- Pellets leave a storage bin through this part, which sits under the bin's funnel. A dryer sucks them out sideways, together with air that must enter here.
- Datum: the flat sheet on which the part stands and which closes it below. The funnel's foot lies 120 mm above it and has a hole of 56.
- The suction tube is 25 outside and 22 inside. It enters horizontally, with its axis 45 up, and ends inside the pellets.
- Air reaches the part freely from the surrounding casing.
- Pellets are 1 to 5 across.
- The full bin holds 91 kg. Take all of it as resting on this part.
- Pellets must stay clean. 20 bins a year.

Suction alone would only pull a vacuum in packed pellets. Air has to sweep through them toward the tube, so the air holes lie opposite it.

The pot is stainless 304 tube, 60 across with a wall of 2, sawn to 120 and drilled. Its bore of 56 matches the funnel's hole, so no pellets rest on a ledge.

The suction tube enters by a hole 45 above the sheet. This hole is 25.4. At 25, like the tube itself, it would leave no play, and a tube of full size wouldn't go in. Facing the tube are 75 holes of 2.5 in five columns. Together they open 75 x 4.9 = 368 mm², nearly the 380 of the suction tube, so they hardly throttle it.

A hole of 2.5 holds back pellets of 3 and more. Finer ones may trickle out, which is to be tested.

The wall is weakest at the suction tube's level, where about 287 mm² are left. The full bin loads it with 893 / 287 = 3 N/mm².

The model, in FreeCAD:

```python
"""Bin pot. The dryer draws air in at the fine holes, and the pellets out with it."""

import FreeCAD as App
import Part
from FreeCAD import Vector

PELLET_BORE = 25
SHEET = 2
BIN_Z = (30, 992)
RIGHT = Vector(1, 0, 0)
UP = Vector(0, 0, 1)


def row(length, pitch):
    count = int(length // pitch)
    return [(k - (count - 1) / 2) * pitch for k in range(count)]


def ring(outer, inner, high):
    return Part.makeCylinder(outer / 2, high).cut(Part.makeCylinder(inner / 2, high))


BIN_FUNNEL_Z = (150, 380)
POT_D = 60
POT_VENT_D = 2.5
BIN_OUTLET_Z = 75
OUTLET_HOLE = PELLET_BORE + 0.4  # play for the suction tube

level = BIN_OUTLET_Z - BIN_Z[0]
pot = ring(POT_D, POT_D - 2 * SHEET, BIN_FUNNEL_Z[0] - BIN_Z[0])
outlet = Part.makeCylinder(OUTLET_HOLE / 2, POT_D, Vector(-POT_D, 0, level), RIGHT)
vents = [
    Part.makeCylinder(
        POT_VENT_D / 2, 4 * SHEET, Vector(POT_D / 2 - 2 * SHEET, 0, level + z), RIGHT
    ).rotated(Vector(0, 0, 0), UP, turn)
    for turn in row(100, 20)
    for z in row(75, 5)
]
pot = pot.cut([outlet] + vents)

result = pot
Part.show(result)
```
